The base of a linear stage has a round hole through its floor, under a moving magnet track. This part closes the hole against dust and dropped screws.
- Hole: reamed to 12.0 mm, 11 mm long.
- Space above the floor: 20 mm in diameter round the hole's axis.
- The track passes 4 mm above the floor at 250 mm/s. Nothing may rise into it, even when the stage is carried on end.
- Nothing may stand out below the hole, as the base lies flat on a table.
- Goes in from above, before the track is fitted. It carries only its own weight.
- Room air at 18 to 22 °C, wiped with isopropanol.
- Needed: 300 a year.

A plug that works loose would foul the track, so it has to grip the hole by itself. Acetal suits this: it gives a little when pressed in, and isopropanol doesn't harm it. At 300 a year a mould wouldn't pay, so the plug is turned from bar.

The shank is knurled and measures 12.1 mm, which is 0.1 mm more than the hole. It is 6 mm long and ends 5 mm short of the underside. A 0.5 mm chamfer leads it in.

The head is 15.5 mm wide, covers the hole's edge by 1.75 mm all round and stops the plug at the right depth. It is 1 mm thick, which leaves 3 mm below the track. Its face has a conical dish, 10 mm wide and 3 mm deep.

The model, in build123d:

```python
"""Floor plug, drawn upside down: the head's underside, which rests on the floor, is at z = 0, and the shank points up."""

from build123d import *

ABOVE, BELOW = (Align.CENTER, Align.CENTER, Align.MIN), (Align.CENTER, Align.CENTER, Align.MAX)
CUT = Mode.SUBTRACT
PLUG_D = 15.5
PLUG_HEAD = 1
PLUG_DISH = (10, 3)
PLUG_SHANK = 12.1
PLUG_L = 6

with BuildPart() as plug:
    Cylinder(PLUG_D / 2, PLUG_HEAD, align=BELOW)
    Cylinder(PLUG_SHANK / 2, PLUG_L, align=ABOVE)
    rims = plug.edges().filter_by(GeomType.CIRCLE).sort_by(Axis.Z)
    chamfer([rims[0], rims[-1]], PLUG_HEAD / 2)
    with Locations((0, 0, -PLUG_HEAD)):
        Cone(PLUG_DISH[0] / 2, 0, PLUG_DISH[1], align=ABOVE, mode=CUT)

result = plug.part
```
